Design the cross wall that keeps a travelling portal's box-shaped foot square. Two stand in each foot, between the wheels; 80 are needed a year.

1. It joins two side plates whose inner faces are 316 mm apart.
2. Above, it meets the foot's top plate, whose underside is 1240 mm over the floor.
3. Below, a crane rail passes with its head at 492 mm. The wall must never touch it.
4. A sensor cable runs through on the foot's centreline at 1057 mm. A fitter's hand has to pass there to feed it.
5. When the machine's cross drive brakes hard, 7 kN pushes the foot's top sideways. Two walls share it, 3.5 kN each.

This is a shear wall, so a flat plate welded to both sides and to the top is enough. S235, 10 mm thick, laser-cut to 316 × 730 mm, fills the width and ends at 510 mm, 18 mm above the rail.

A 180 mm hole centred at 1057.5 mm lets a hand through with the cable. A second, equal hole lies 365 mm below it, so the holes stand at a quarter and three quarters of the height.

The laser leaves sharp edges, and in these holes they can cut the fitter's hand. Both holes therefore have a 0.3 mm break on both faces, made before the plate is welded in.

The weakest section runs across a hole: (316 − 180) × 10 = 1360 mm². Under 3.5 kN that is 2.6 MPa in shear, so the holes cost nothing that matters. The plate has no bends and no threads, and it is the same either way round.

CAD program (CadQuery, mm):

```python
"""Bulkhead, drawn lying flat: y is the height above its lower edge, which stands 510 mm over the floor."""

import cadquery as cq

FOOT_W = 340
FOOT_TOP_Z = 1240
SIDE_T = 12
FOOT_IN = FOOT_W - 2 * SIDE_T
BULKHEAD_T = 10
BULKHEAD_Z = 510
EDGE = 0.3  # break on the holes' edges, which a hand meets

h = FOOT_TOP_Z - BULKHEAD_Z

result = (
    cq.Workplane("XY")
    .box(FOOT_IN, h, BULKHEAD_T, centered=(True, False, False))
    .pushPoints([(0, h / 4), (0, 3 * h / 4)])
    .circle(180 / 2)
    .cutThruAll()
    .edges("%CIRCLE")
    .chamfer(EDGE)
)
```
